Carries a cable junction box beside the elbow motor of a robot arm. Origin: motor axis, at the robot's floor. The top of the motor's mounting flange is at z = 691, and the heights given here are above it.
- Fixing: only one of the motor's M6 flange screws is free for it, on the flange's diagonal, 70 mm from the axis. The flange's corner ends at 78 mm.
- The motor's round body above the flange has a radius of 60 mm, growing to 63 mm from a height of 10 mm.
- Box: 62 mm wide. Its flat back is upright, 83 mm from the axis, from 31 to 65 mm high. Two M4 threads at 55 mm high, 16 mm each side of centre.
- Box and lines weigh up to 0.5 kg and reach 72 mm outward.
- The box must not swivel as the arm swings.
- 400 yearly; indoors.

A single screw would let the bracket turn, so the motor's body has to stop it. The foot's inner edge is cut to a radius of 60.3 mm and stands 0.3 mm off the 60 mm body. If the screw slips, the bracket turns by about 1° and then bears on the body.

It is an angle of 4 mm S235, laser-cut, bent once and painted. The foot lies on the flange. The leg rises just outside the flange's corner, with its outer face at 83 mm for the box. It is 48 mm wide, narrower than the box, and stands 63 mm high to take the two M4 screws.

The box's weight gives 5 N · 49 mm = 0.25 N m at the screw hole, or about 2 MPa, so thickness is there for stiffness. The M6 hole is close to the bend and is drilled after bending, so that the bend can't pull it oval.

The part in build123d (millimetres):

```python
"""Elbow bracket. Stands on a corner of the motor flange, under its screw; the foot's edge is 0.3 off the motor's round body, and meets it if the bracket turns.

The origin is on the motor's axis at the robot's floor: the top of the flange is at z = 691. x runs outward through the screw.
"""

import math
from collections import namedtuple
from build123d import *

Holes = namedtuple("Holes", "name spots way d depth thread counterbore sink ream", defaults=(None, None, 0, 0))
Servo = namedtuple("Servo", "face flat corner flange pilot pilot_depth bolts bolt bell body top cap cap_top power signal brush shaft shaft_end collar")
Junction = namedtuple("Junction", "half length height z outlet inlet bracket screws gland")
Gland = namedtuple("Gland", "thread across lines")
UP = (0, 0, 1)
EAST = (1, 0, 0)
PITCH = {3: 0.5, 4: 0.7, 5: 0.8, 6: 1, 8: 1.25, 10: 1.5, 12: 1.75}
CLEAR = {3: 3.4, 4: 4.5, 5: 5.5, 6: 6.6, 8: 9, 10: 11, 12: 13.5}


def tapped(name, spots, way, m, length, pitch=None, depth=None):
    pitch = pitch or PITCH[m]
    return Holes(name, spots, way, round(m - pitch + 0.01, 1), depth or length + 3 * pitch, (m, pitch, length))


ELBOW_MOTOR = Servo(face=685, flat=62, corner=78, flange=6, pilot=95, pilot_depth=3, bolts=49.5, bolt=6, bell=[(60, 691), (60, 701), (63, 703), (63, 734), (62, 735)],
                    body=117, top=815, cap=76, cap_top=871, power=(82, 726), signal=(58, 832), brush=768, shaft=11, shaft_end=618, collar=634)
LINE_D = 6
TOOL_GLAND = Gland(25, 28, ((LINE_D, -3, -3), (LINE_D, -3, 3), (LINE_D, 3, 3), (LINE_D, 3, -3)))
ELBOW_BOX = Junction(half=31, length=72, height=34, z=722, outlet=40, inlet=22, bracket=4, screws=24, gland=TOOL_GLAND)
ELBOW_BOX_R = 83
JUNCTION_BACK = 8
BRACKET_FOOT_HOLE = Holes("motor screw", [(ELBOW_MOTOR.bolts * math.sqrt(2), 0, ELBOW_MOTOR.face + ELBOW_MOTOR.flange)], UP, CLEAR[6], ELBOW_BOX.bracket + 1)


def back_holes(box):
    return tapped("bracket screws", [(0, side * (box.half - 15), box.screws) for side in (-1, 1)], EAST, 4, JUNCTION_BACK + 2)


ON_END = (Align.CENTER, Align.CENTER, Align.MIN)
CUT = Mode.SUBTRACT


def rod(d, z0, z1, at=(0, 0), mode=Mode.ADD):
    with Locations((*at, z0)):
        Cylinder(d / 2, z1 - z0, align=ON_END, mode=mode)


def spun(points):
    return Solid.revolve(Face(Wire.make_polygon([(r, 0, z) for r, z in points])), 360, Axis.Z)


def plan(points, radius=0):
    """A polygon; a corner (x, y, r) is rounded by its own r, the others by radius."""
    with BuildSketch() as sketch:
        Polygon(*[p[:2] for p in points], align=None)
        for p in points:
            if r := p[2] if len(p) > 2 else radius:
                fillet(sketch.vertices().sort_by_distance((*p[:2], 0))[0], r)
    face = sketch.face()
    return face if face.normal_at().Z > 0 else -face


def drill(*kinds):
    for holes in kinds:
        r = holes.d / 2
        points = [(0, holes.depth + 0.3 * holes.d), (r, holes.depth)]
        if holes.ream:
            points += [(holes.ream / 2, holes.depth), (holes.ream / 2, 0)]
        elif holes.thread:
            major, _, length = holes.thread
            points += [(r, length), (major / 2, length), *([(major / 2, (holes.sink - major) / 2), (holes.sink / 2, 0)] if holes.sink else [(major / 2, 0)])]
        elif holes.counterbore:
            points += [(r, holes.counterbore[1]), (holes.counterbore[0] / 2, holes.counterbore[1]), (holes.counterbore[0] / 2, 0)]
        else:
            points += [(r, holes.sink / 2 - r), (holes.sink / 2, 0)] if holes.sink else [(r, 0)]
        tool = spun(points + [(points[-1][0], -0.4), (0, -0.4)])
        add([tool.moved(Plane(spot, z_dir=holes.way).location) for spot in holes.spots], mode=CUT)


def folded(points, t, radius):
    """The section of a bent strip: points run along one face, and the metal lies to their left."""
    ways = [(Vector(*b) - Vector(*a)).normalized() for a, b in zip(points, points[1:])]
    near, far = [], []
    for k, p in enumerate(points):
        before, after = ways[max(k - 1, 0)], ways[min(k, len(ways) - 1)]
        left = Vector(-before.Y - after.Y, before.X + after.X) / (1 + before.dot(after))
        hand = before.cross(after).Z
        radii = (0, 0) if abs(hand) < 1e-6 else (radius + t, radius) if hand > 0 else (radius, radius + t)
        near.append((*p, radii[0]))
        far.append((p[0] + left.X * t, p[1] + left.Y * t, radii[1]))
    return plan(near + far[::-1])


def punch(d, spots, way, reach=6):
    """Holes through a sheet."""
    add([Solid.make_cylinder(d / 2, 2 * reach, Plane(Vector(p) - Vector(way) * reach, z_dir=way)) for p in spots], mode=CUT)


t, foot, holes, half = ELBOW_BOX.bracket, ELBOW_MOTOR.face + ELBOW_MOTOR.flange, ELBOW_BOX.z + ELBOW_BOX.screws, ELBOW_BOX.half - 7
with BuildPart() as bracket:
    extrude(Plane.XZ * folded([(54, foot), (ELBOW_BOX_R, foot), (ELBOW_BOX_R, holes + 8)], t, t), half, both=True)
    rod(2 * ELBOW_MOTOR.bell[0][0] + 0.6, foot, foot + t, mode=CUT)
    drill(BRACKET_FOOT_HOLE)
    punch(CLEAR[4], [(ELBOW_BOX_R, y, holes) for _, y, _ in back_holes(ELBOW_BOX).spots], EAST)

result = bracket.part
```
